- Closes the right end of a vacuum glove box and carries its airlock.
- Datum: lower front corner, outside. The 304 shell that it closes is 740 mm deep and 890 high. Its front is upright for 360 mm, then leans back 10 degrees. Its two floor corners and upper rear corner are bent to 15 mm outside radius.
- Airlock: a rolled tube, 372 mm outside and not quite round, passes through at 303 back, 286 up. A 420 mm ring covers the joint outside.
- Port spigots: 42.5 mm at 640 back, 792 up; 18 mm at 498 and 597 back, both 77 up.
- A 50 mm square rib outside rises from 458 up at the rear to 628 at the front.
- A spring anchor inside, at 563 back, 747 up, carries 380 N.
- Full vacuum: 0.634 m² x 101 kPa = 64 kN.
- 10 to 40 °C, ethanol wipes; 150 a year.

The wall must hold 64 kN and locate the airlock and three ports for welding. I laser-cut it flat from 6 mm 304, the shell's own steel, and paint the outside after welding.

Between rib and roof the panel is about 310 mm high at mid-depth. As a clamped strip it sees 0.101 x 310² / (2 x 6²) = 135 MPa, against a yield of about 210. At 3 mm it would see four times that.

A rolled tube would jam in a close hole, so the airlock hole is 375 mm, which leaves 1.5 mm a side. Two lands, 30 mm wide and 45 degrees below the centre on either side, come in to a 372.2 mm circle. The tube lies on them, in its right place, while it is welded. 

Port holes are 42.7 and 18.2 mm, 0.2 over their spigots, so each fitting locates itself. Three corners have 15 mm radii to follow the shell's bends.

CAD program (build123d, mm):

```python
"""Right wall: x runs back, y up from 50 mm below the brief's datum, z outward from the inner face."""

from math import radians, tan
from build123d import *

DEPTH = 740
HEIGHT = 890
WALL = 6  # under full vacuum the panels dish 2 mm at 150 MPa
BEND_R = 9  # the least for this plate
RIB = 50
WELD_GAP, STEP = 0.2, 2  # on the diameter: a fitting's play in the wall, and the shoulder that sets it square
FLOOR, ROOF, KNEE, SLOPE = RIB, RIB + HEIGHT, 410, 10  # the front leans back above the knee
BROW = (ROOF - KNEE) * tan(radians(SLOPE))  # y of the roof's front edge
LOCK_BORE = 360
LOCK_Y = 303
LOCK_Z = 336
LOCK_WALL = 6  # keeps the flanges from twisting under the door clamps
LOCK_D = LOCK_BORE + 2 * LOCK_WALL
LOCK_HOLE, LAND_W = LOCK_D + 3, 30  # a rolled tube is not quite round; it lies on two lands to be welded
KF = {40: (55, 41.2, 44.5, 40, 42), 25: (40, 26.2, 28, 24, 28)}
RIGHT_KF = (640, 842)
SOCKET_D = 20
RIGHT_VALVES = ((498, 127), (597, 127))
CUT = Mode.SUBTRACT
KF_HOLE, SOCKET_HOLE = {size: KF[size][2] - STEP + WELD_GAP for size in KF}, SOCKET_D - STEP + WELD_GAP


def side_wall(*holes):
    with BuildPart() as wall:
        with BuildSketch() as outline:
            Polygon((0, FLOOR), (DEPTH, FLOOR), (DEPTH, ROOF), (BROW, ROOF), (0, KNEE), align=None)
            fillet([v for v in outline.vertices() if v.Y < FLOOR + 1 or v.X > DEPTH - 1], BEND_R + WALL)
            for d, at in holes:
                with Locations(at):
                    Circle(d / 2, mode=CUT)
        extrude(amount=WALL)
    return wall.part


with BuildPart() as wall:
    add(side_wall((KF_HOLE[40], RIGHT_KF), *[(SOCKET_HOLE, at) for at in RIGHT_VALVES]))
    with BuildSketch(Pos(LOCK_Y, LOCK_Z)):
        Circle(LOCK_HOLE / 2)
        with PolarLocations(LOCK_D / 2, 2, 225, 180):
            Rectangle(LAND_W, LAND_W, mode=CUT)
        Circle((LOCK_D + WELD_GAP) / 2)
    extrude(amount=WALL, mode=CUT)

result = wall.part
```
